The hub joins three folding legs to the turning head of a small tabletop telescope. Heights are from the hinge screws' level.

- The head's flat plate rests at +13.5 mm. Below it hang a ring, 29 mm outside, 26 mm inside and 6.5 mm deep, and a central boss, 7 mm across and 3.8 mm long.
- A 20 mm washer is screwed to the boss's end. A 14 mm wave washer above it needs a 0.8 mm gap. The head may lift no more than 0.3 mm.
- Three leg sockets swing on M3 screws, 27.5 mm from the axis and equally spaced. Their slots are 8.3 mm wide.
- Spread at 30°, each socket has a level land at +4.2 mm, 5 to 9 mm inward of its screw. Upright, its floor slopes from −4.3 mm to −5.6 mm, 3 to 8 mm inward.
- Loads: 50 N down on the head, 10 N across each foot 205 mm from the screw, and a 100 N pinch at each hinge.
- Indoor use; 50,000 a year.

The hub has to be a bearing above and three hinges below, so I mould it in ABS with a straight pull. The pivot holes run across that pull; drilling them in a jig saves three slides.

The head's plate rests on the outer rim. Its ring turns in a trough of 29.2 mm, with 0.2 mm of play. The deck is 1 mm below the rim and 2 mm thick, which leaves the wave washer its 0.8 mm. Round that washer a land stands 0.15 mm above the large one and limits the lift.

Each lug is 8 mm wide. Its top at +4.2 mm stops the spread leg, and its sloping underside stops the folded one. A blade and a pin core it from below, leaving a web and a nose to carry the pinch. Two 1.8 mm ribs tie each lug to the washer well, so the leg's bending does not rest on the outer wall alone.

The part in CadQuery (millimetres):

```python
"""Hub. Its origin is at the level of the hinges; one lug points along x. The pivot holes are drilled after moulding.
Its rim and the trough in which the head's ring turns are greased."""

from math import radians, tan
import cadquery as cq

DRAFT, SEAT_DRAFT, WALL = 1, 0.6, 2
PAN_D = 29
PAN_PLAY = 0.2
PAN_LIFT = 0.15
WAVE_GAP = 0.8
HUB_D = 33
HUB_TOP = 13.5
HUB_BOTTOM = -6
HINGE_R = 27.5
LEG_BEARINGS = (-90, 30, 150)
DECK_SUNK, DECK_HOLE, WAVE_SEAT_D, HUB_RIB, HUB_WELL = 1, 7.6, 15.5, 1.8, 21.2
LUG_W, LUG_R, LUG_H, LUG_ROOT = 8, 4, 4.2, 1.5  # LUG_H is its top, LUG_ROOT the flare where it meets the wall
LUG_KNEE, LUG_HEEL = (-3, -4.3), (-8, -5.6)  # its underside, from the screw
LUG_CORE, LUG_CORE_L, LUG_CORE_TOP, EYE_CORE = 2, 7.5, 1.5, 2.8
SCREW_HOLE = 3.2


def lean(length, angle=SEAT_DRAFT):
    """How far a drafted face moves over this length."""
    return length * tan(radians(angle))


def make_hub_lug(drilled):
    """It points along x. Its top stops the spread leg, its underside the folded one."""
    r, half = HUB_D / 2, LUG_W / 2
    lug = (
        cq.Workplane("XZ")
        .moveTo(HINGE_R, LUG_R)
        .lineTo(HINGE_R - 2, LUG_H)
        .lineTo(r + LUG_ROOT, LUG_H)
        .lineTo(r - WALL, LUG_H + LUG_ROOT)
        .lineTo(r - WALL, LUG_HEEL[1])
        .lineTo(HINGE_R + LUG_HEEL[0], LUG_HEEL[1])
        .lineTo(HINGE_R + LUG_KNEE[0], LUG_KNEE[1])
        .lineTo(HINGE_R, -LUG_R)
        .threePointArc((HINGE_R + LUG_R, 0), (HINGE_R, LUG_R))
        .close()
        .extrude(LUG_W, both=True)
    )

    # the plan narrows upwards and downwards from the level of the hinges
    outline = cq.Wire.makePolygon(
        [
            cq.Vector(r - WALL, -half - LUG_ROOT, 0),
            cq.Vector(r + LUG_ROOT, -half, 0),
            cq.Vector(2 * HINGE_R, -half, 0),
            cq.Vector(2 * HINGE_R, half, 0),
            cq.Vector(r + LUG_ROOT, half, 0),
            cq.Vector(r - WALL, half + LUG_ROOT, 0),
        ],
        close=True,
    )
    foot = outline.offset2D(-lean(2 * LUG_H), "intersection")[0].moved(cq.Location(cq.Vector(0, 0, -2 * LUG_H)))
    upper = cq.Workplane("XY").add(outline).toPending().extrude(2 * LUG_H, taper=SEAT_DRAFT)
    lower = cq.Workplane(obj=cq.Solid.makeLoft([outline, foot], True))
    lug = lug.intersect(upper.union(lower))
    lug = lug.cut(cq.Workplane("XY").circle(r - WALL / 2).extrude(2 * LUG_H, both=True))

    # cored from below by a blade and a pin; the web between them and the nose bear the pinch of cheek and nut
    core = (
        cq.Sketch()
        .push([(r + LUG_CORE_L / 2, 0)])
        .rect(LUG_CORE_L, LUG_CORE)
        .reset()
        .vertices()
        .fillet(0.8)
        .reset()
        .push([(HINGE_R, 0)])
        .circle(EYE_CORE / 2)
        .reset()
    )
    lug = lug.cut(
        cq.Workplane("XY", origin=(0, 0, HUB_BOTTOM))
        .placeSketch(core)
        .extrude(LUG_CORE_TOP - HUB_BOTTOM, taper=SEAT_DRAFT)
    )
    if drilled:
        lug = lug.cut(cq.Workplane("XZ").moveTo(HINGE_R, 0).circle(SCREW_HOLE / 2).extrude(LUG_W, both=True))
    return lug


drilled = True

r, seat, well = HUB_D / 2, (PAN_D + PAN_PLAY) / 2, HUB_WELL / 2
deck, trough, skirt = HUB_TOP - DECK_SUNK, LUG_H + WALL, HUB_BOTTOM + 1
under = deck - WALL
land = under - WAVE_GAP + PAN_LIFT

# the outer wall, the trough and the deck, and under it the seat of the wave washer, the land for the 20 mm washer and their well
points = [
    (r - WALL - lean(LUG_H - HUB_BOTTOM, DRAFT), LUG_H),
    (r - WALL, HUB_BOTTOM),
    (r + lean(HUB_BOTTOM, DRAFT), HUB_BOTTOM),
    (r, 0),
    (r - lean(HUB_TOP, DRAFT), HUB_TOP),
    (seat, HUB_TOP),
    (seat - lean(HUB_TOP - trough), trough),
    (well + HUB_RIB + lean(deck - trough), trough),
    (well + HUB_RIB, deck),
    (DECK_HOLE / 2, deck),
    (DECK_HOLE / 2, under),
    (WAVE_SEAT_D / 2, under),
    (WAVE_SEAT_D / 2, land),
    (well, land),
    (well + lean(land - skirt), skirt),
    (well + HUB_RIB, skirt),
    (well + HUB_RIB + lean(LUG_H - skirt), LUG_H),
]
section = (
    cq.Sketch()
    .polygon(points + points[:1])
    .vertices(cq.selectors.NearestToPointSelector((r, HUB_BOTTOM, 0)))
    .fillet(1)
    .reset()
    .vertices(cq.selectors.NearestToPointSelector((well + HUB_RIB, deck, 0)))
    .fillet(1)
    .reset()
)
hub = cq.Workplane("XZ").placeSketch(section).revolve(360, (0, 0, 0), (0, 1, 0))

lug = make_hub_lug(drilled)

# two ribs tie each lug to the well's wall
rib_start, rib_end = well + HUB_RIB / 2, r - WALL + 0.2
rib_x, rib_y = (rib_start + rib_end) / 2, (LUG_W - HUB_RIB) / 2
ribs = (
    cq.Workplane("XY", origin=(0, 0, LUG_H))
    .pushPoints([(rib_x, -rib_y), (rib_x, rib_y)])
    .rect(rib_end - rib_start, HUB_RIB)
    .extrude(skirt - LUG_H, taper=SEAT_DRAFT)
)

for i in range(len(LEG_BEARINGS)):
    angle = i * 360 / len(LEG_BEARINGS)
    hub = hub.union(lug.rotate((0, 0, 0), (0, 0, 1), angle))
    hub = hub.union(ribs.rotate((0, 0, 0), (0, 0, 1), angle))

result = hub
```
